Two puppets in a tabletop fencing game are tied by their feet to one common board, which lies on the table. From the board's centre, the four feet stand at 141.5 mm either way along it and 11 mm either way across it. At each foot a nylon strap, 2 x 0.9 mm, goes down through the board, runs flat underneath and comes up again 7 mm further across, centred on the foot. The strap must be able to creep round.

A rough pull can put 30 N upward on one foot. The board may rest on the straps, is used indoors, must weigh less than 70 g and has to fit a pack 350 x 250 mm inside. The game sells 20,000 a year.

The feet fix most of this piece. They span 283 mm, so a 300 mm board leaves 6.75 mm of wood between the holes and each end and still drops easily into the pack. It is 100 mm wide, with corners of 8 mm radius.

I cut it by laser from 3 mm plywood: eight holes and an outline, with no tool to pay for. At 0.5 g/cm³ it weighs 300 x 100 x 3 mm x 0.5 = 45 g.

The holes are 3.5 mm, which lets a 2 mm strap turn and creep. Between the two holes of a foot stays a bridge of 3.5 mm, and the strap pulls up on it. To tear through, it must shear two planes of 3.5 x 3 mm, so 30 N gives 30 / 21 = 1.4 MPa. That is low for plywood across its thickness.

The part in CadQuery (millimetres):

```python
"""Base."""

import cadquery as cq

PLY = 3
TIE_HOLE = 3.5
BASE_L, BASE_W, BASE_R = 300, 100, 8
FOOT_X, FOOT_Y = 141.5, 11
FOOT_HOLES = 7  # between the two holes of one foot

tie_points = [
    (x, y + dy)
    for x in (-FOOT_X, FOOT_X)
    for y in (-FOOT_Y, FOOT_Y)
    for dy in (-FOOT_HOLES / 2, FOOT_HOLES / 2)
]

base = (
    cq.Workplane("XY")
    .box(BASE_L, BASE_W, PLY)
    .edges("|Z")
    .fillet(BASE_R)
    .faces(">Z")
    .workplane(origin=(0, 0, 0))
    .pushPoints(tie_points)
    .hole(TIE_HOLE)
)

result = base
```
